A robot's cable trunk, 26 mm thick, comes up through the middle of its turning waist and must be held on the axis above the turret. This part carries the gland that grips it.

The datum is the top of a 6 mm steel foot plate on the turret, with a 60 mm hole on the axis and three upright 8 mm bars, centred 43 mm from the axis. The gland has an M63 × 1.5 male thread 12 mm long and a hexagon 70 mm across flats. The trunk comes onto the axis 330 mm below the datum. From there to the gland it hangs free and takes half a turn either way, for which it needs at least 550 mm. It must not rub. Loads are only the pull of the cables. Dusty indoor air. Yearly need: 1,000.

The free length decides the height. With 330 mm below the datum, at least 220 mm are needed above it; 240 mm gives 570. Half a turn then slants the trunk's skin by 13 × π / 570, about 4°.

The part is a length of 70 × 60 mm steel tube, so only its ends need the lathe. S235 welds readily to the foot plate, and the 70 mm outside leaves 4 mm to the bars for the weld. The 60 mm bore matches the plate's hole and leaves 17 mm round the trunk.

At the top the bore is opened for the M63 × 1.5 thread, 14 mm long, above a 64 mm relief 5 mm long in which the threading tool runs out. The wall is thinnest there, at 3 mm, which is ample for a cable's pull. The flats of the gland's hexagon sit flush with the outside.

CAD program (CadQuery, mm):

```python
"""Trunk tube."""

import cadquery as cq

LEAD = 1  # lead-in of bores and shaft ends

SLEEVE_D = 70
SLEEVE_BORE = 60
GLAND_THREAD = (63, 14, 1.5)
TRUNK_TUBE = [(SLEEVE_BORE, 221), (GLAND_THREAD[0] + 1, 5), GLAND_THREAD]

outer = SLEEVE_D / 2
bore, relief, thread = (step[0] / 2 for step in TRUNK_TUBE)
ledge = TRUNK_TUBE[0][1]
thread_start = ledge + TRUNK_TUBE[1][1]
top = thread_start + GLAND_THREAD[1]

# half section (r, z), each exposed edge chamfered
result = (
    cq.Workplane("XZ")
    .polyline([
        (outer - LEAD, 0),
        (outer, LEAD),
        (outer, top - LEAD),
        (outer - LEAD, top),
        (thread + LEAD, top),
        (thread, top - LEAD),
        (thread, thread_start + relief - thread),
        (relief, thread_start),
        (relief, ledge),
        (bore + LEAD, ledge),
        (bore, ledge - LEAD),
        (bore, LEAD),
        (bore + LEAD, 0),
    ])
    .close()
    .revolve(360, (0, 0), (0, 1))
)
```
